On the back of a robot's connection box, six push-buttons each free the brake of one arm joint, so a knee or a boot must not be able to press them, while one deliberate fingertip must. Measured from the middle of the row on the flat vertical panel, the buttons stand at ±10, ±30 and ±50 mm, each 8 mm across and 2 mm proud; M4 nuts sit in the panel at ±78 mm on the same line, and a connector housing begins 103 mm to one side. The panel is close to a dusty workshop floor, and 500 guards are needed a year.

The guard has to stand well above the buttons and leave only a finger's room round each. A flat plate with six through holes does that in one piece.

I take 7.94 mm S235 plate. With the buttons 2 mm proud, each ends 5.9 mm down in its well. The wells are 14 mm across, which leaves 3 mm round the button: enough for a fingertip, too narrow for a boot. At 20 mm pitch, 6 mm of steel remains between wells.

The outline is 174 × 30 mm with 4 mm corners. It ends 16 mm short of the connector housing and leaves 9 mm beyond each screw centre.

Outline and wells are laser cut, and the two 4.5 mm screw holes are drilled. Tumbling takes off the sharp edges that a finger would meet, and paint keeps off rust. A moulded guard would need a tool that 500 a year hardly repays.

The model, in build123d:

```python
"""Button guard."""

import math
from typing import NamedTuple
from build123d import *

UP = (0, 0, 1)


class Holes(NamedTuple):
    """Holes from spots on a face that looks along up. kind: drill, tap or ream. over: metal above the spots. fine: the pitch, if not coarse."""
    name: str
    kind: str
    spots: list
    up: tuple
    d: float
    depth: float
    over: float = 0.0
    fine: float = 0.0

    @property
    def pitch(self):
        return self.fine or PITCH.get(self.d, 0)

    @property
    def drill(self):
        return {"drill": self.d, "ream": round(self.d) - 0.2, "tap": self.d - self.fine if self.fine else TAP_DRILL.get(self.d)}[self.kind]

    @property
    def drill_depth(self):
        return self.depth + {"drill": 0, "ream": 2, "tap": 2 * self.pitch}[self.kind]


class Seat(NamedTuple):
    """A round face or bore with its floor at at. cored: the opening that is there already. fit: to size H7, with a lead-in."""
    name: str
    at: tuple
    up: tuple
    d: float
    height: float
    cored: float = 0.0
    fit: bool = False


class Flat(NamedTuple):
    """A faced pad or rim between two opposite corners."""
    name: str
    low: tuple
    high: tuple
    up: tuple


class BackFace(NamedTuple):
    """A square motor pad that is faced from behind, through its pilot bore; up is the side of the bore."""
    name: str
    at: tuple
    up: tuple


class Mark(NamedTuple):
    """An engraved line between two points of a face."""
    name: str
    start: tuple
    end: tuple
    up: tuple


def polar(radius, angle):
    return radius * math.cos(math.radians(angle)), radius * math.sin(math.radians(angle))


STOCK = 3
LEAD_IN = 0.8
MARK_DEPTH = 0.5
PITCH = {3: 0.5, 4: 0.7, 5: 0.8, 6: 1.0, 8: 1.25, 10: 1.5, 12: 1.75, 16: 2.0, 20: 2.5, 24: 3.0}
TAP_DRILL = {3: 2.5, 4: 3.3, 5: 4.2, 6: 5.0, 8: 6.8, 10: 8.5, 12: 10.2, 16: 14.0, 20: 17.5, 24: 21.0}
CLEAR = {3: 3.4, 4: 4.5, 5: 5.5, 6: 6.6, 8: 9.0, 10: 11.0, 12: 13.5, 16: 17.5, 20: 22.0, 24: 25.0}
MOTOR_PAD = (134, 34.5)  # across, corner radius
BUTTONS = [(-50 + 20 * k, 31) for k in range(6)]
BUTTON_GUARD, BUTTON_WELL, BUTTON_GUARD_HOLES = (174, 30, 7.94), 14, (-78, 78)  # each button lies 6 deep in a well that only a fingertip enters
BUTTON_GUARD_CUTS = [Holes("screws", "drill", [(u, 0, BUTTON_GUARD[2]) for u in BUTTON_GUARD_HOLES], UP, CLEAR[4], BUTTON_GUARD[2] + 1)]


def outline(points, plane=Plane.XY, inset=0.0, flowing=False):
    """A face through corners (u, v) or (u, v, radius), drawn in by inset. flowing: parabolas round the corners, as in a section of a sculpted casting."""
    flat = [Vector(p[0], p[1]) for p in points]
    sense = math.copysign(1, sum(a.cross(b).Z for a, b in zip(flat, flat[1:] + flat[:1])))
    bends = []
    for k, p in enumerate(points):
        come, go = (flat[k] - flat[k - 1]).normalized(), (flat[(k + 1) % len(flat)] - flat[k]).normalized()
        turn = math.atan2(come.cross(go).Z, come.dot(go))
        left = Vector(-(come + go).Y, (come + go).X).normalized()
        corner = flat[k] + left * (sense * inset / math.cos(turn / 2))
        if len(p) > 2 and abs(turn) > 1e-6:
            r = max(p[2] - inset * sense * math.copysign(1, turn), 1)
            reach, sag = r * abs(math.tan(turn / 2)), math.copysign(r / math.cos(turn / 2) - r, turn)
            bends.append([corner - come * reach, corner if flowing else corner + left * sag, corner + go * reach])
        else:
            bends.append([corner])
    return face_of(bends, plane, Edge.make_bezier if flowing else Edge.make_three_point_arc)


def hull(circles, plane=Plane.XY, inset=0.0):
    """A face stretched round circles (u, v, radius) that are listed anticlockwise."""
    normals = [math.atan2(b[1] - a[1], b[0] - a[0]) - math.acos((a[2] - b[2]) / math.dist(a[:2], b[:2])) for a, b in zip(circles, circles[1:] + circles[:1])]
    bends = []
    for k, (u, v, r) in enumerate(circles):
        sweep = (normals[k] - normals[k - 1]) % math.tau
        bends.append([Vector(u, v) + Vector(polar(r - inset, math.degrees(normals[k - 1] + sweep * t))) for t in (0, 0.5, 1)])
    return face_of(bends, plane)


def face_of(bends, plane, curve=Edge.make_three_point_arc):
    """A face from sharp corners (one point) and arcs (three), with straight lines between them."""
    bends = [[plane.from_local_coords(p) for p in bend] for bend in bends]
    edges = []
    for bend, following in zip(bends, bends[1:] + bends[:1]):
        if len(bend) > 1:
            edges.append(curve(*bend))
        if (following[0] - bend[-1]).length > 1e-6:
            edges.append(Edge.make_line(bend[-1], following[0]))
    return Face(Wire(edges))


def oblong(u0, u1, v0, v1, radius):
    return [(u0, v0, radius), (u1, v0, radius), (u1, v1, radius), (u0, v1, radius)]


def disc(radius, low, high, bore=0.0):
    return [(bore, low), (radius, low), (radius, high), (bore, high)]


def prism(face, way, length, mode=Mode.ADD):
    extrude(face, amount=length, dir=way, mode=mode)


def seats(spots, up, link=Location()):
    return [link * Plane(p, z_dir=up).location for p in spots]


def cutter(cut):
    """The room that one machined feature takes, along z."""
    if isinstance(cut, Holes):
        tip = cut.drill_depth + cut.drill / 2 * math.tan(math.radians(20))
        drilled = [(cut.drill / 2, -cut.depth), (cut.drill / 2, -cut.drill_depth)] if cut.kind != "drill" else []
        profile = [(0, cut.over + 0.5), (cut.d / 2, cut.over + 0.5), (cut.d / 2, -cut.depth), *drilled, (0, -tip)]
    elif isinstance(cut, Seat) and cut.fit:
        profile = [(0, 0), (cut.d / 2, 0), (cut.d / 2, cut.height - LEAD_IN), (cut.d / 2 + LEAD_IN + 0.5, cut.height + 0.5), (0, cut.height + 0.5)]
    else:
        profile = disc(cut.d / 2, 0, cut.height + 0.5)
    return Solid.revolve(outline(profile, Plane.XZ), 360, Axis.Z)


def machine(cuts):
    """Takes the faces, bores and holes of a list out of the part."""
    tools = []
    for cut in cuts:
        if isinstance(cut, Flat):
            margin = Vector(*(1 - abs(u) for u in cut.up))
            a, b = Vector(cut.low) - margin, Vector(cut.high) + margin + Vector(cut.up) * 3 * STOCK
            tools.append(Solid.make_box(*(abs(v) for v in b - a), Plane(tuple(map(min, a, b)))))
        elif isinstance(cut, BackFace):
            half = MOTOR_PAD[0] / 2 + 0.5
            tools.append(Solid.extrude(outline(oblong(-half, half, -half, half, MOTOR_PAD[1] + 0.5), Plane(cut.at, x_dir=UP, z_dir=cut.up)), Vector(cut.up) * -2 * STOCK))
        elif isinstance(cut, Mark):
            line = Vector(cut.end) - Vector(cut.start)
            plane = Plane(cut.start, x_dir=line, z_dir=cut.up)
            tools.append(Solid.make_loft([hull([(0, 0, r), (line.length, 0, r)], plane.offset(r - MARK_DEPTH)).outer_wire() for r in (0.03, 2 * MARK_DEPTH)], ruled=True))
        else:
            tool = cutter(cut)
            tools += [p * tool for p in seats([cut.at] if isinstance(cut, Seat) else cut.spots, cut.up)]
    if tools:
        add(tools, mode=Mode.SUBTRACT)


def pierce(spots, up, d, depth):
    tool = Solid.make_cylinder(d / 2, depth + 1, Plane.XY.offset(-depth - 0.5))
    add([p * tool for p in seats(spots, up)], mode=Mode.SUBTRACT)


long, wide, thick = BUTTON_GUARD
with BuildPart() as guard:
    prism(outline(oblong(-long / 2, long / 2, -wide / 2, wide / 2, 4)), UP, thick)
    pierce([(u, 0, thick) for u, _ in BUTTONS], UP, BUTTON_WELL, thick)
    machine(BUTTON_GUARD_CUTS)

result = guard.part
```
